- Keeps a toothed belt from running off the open end of a small aluminium pulley.
- The pulley ends in a step of 22.07 mm diameter, 1.5 mm long, beside teeth of 30.7 mm outside diameter.
- The belt's back runs at 34.1 mm diameter.
- A cover lies 1.8 mm beyond the pulley's end.
- Load: only the belt's light sideways drift, at up to about 4,300 rpm.
- Dry, inside a closed wrist.
- Two per robot, so 300 a year.

The ring has only to stand higher than the belt and stay on. An outside diameter of 36 mm puts it about 1 mm above the belt's back all round. At 1.5 mm thick it fills the pulley's step and ends flush, so the whole gap to the cover remains.

The bore is 22 mm on a 22.07 mm step. That press fit holds it without a screw or glue, and there would be no room for a screw in 1.5 mm anyway. I make it from 6061-T6 like the pulley, so both expand alike and the fit doesn't change with temperature.

It is turned and parted off from tube, which leaves little to bore out. The edges are broken by 0.1 mm, so the belt's side doesn't rub on a burr.

The model, in FreeCAD:

```python
"""Pulley ring, drawn in its place on the pulley: z runs from the pulley's hub end, at 0, to its open end, at 20."""

import FreeCAD as App
import Part
from FreeCAD import Vector

# on the motors' pulleys only: the belt slips on over the open end of the driven one
start, end = 18.5, 20
outside, inside = 36, 22  # diameters
lead = 0.1  # lead-in chamfer


def half_section(points):
    """The half section through (diameter, z) points, ready to revolve about Z."""
    corners = [Vector(d / 2, 0, z) for d, z in points]
    return Part.Face(Part.makePolygon(corners + corners[:1]))


section = half_section([
    (outside - 2 * lead, start),
    (outside, start + lead),
    (outside, end - lead),
    (outside - 2 * lead, end),
    (inside + 2 * lead, end),
    (inside, end - lead),
    (inside, start + lead),
    (inside + 2 * lead, start),
])

result = section.revolve(Vector(0, 0, 0), Vector(0, 0, 1), 360)
Part.show(result)
```
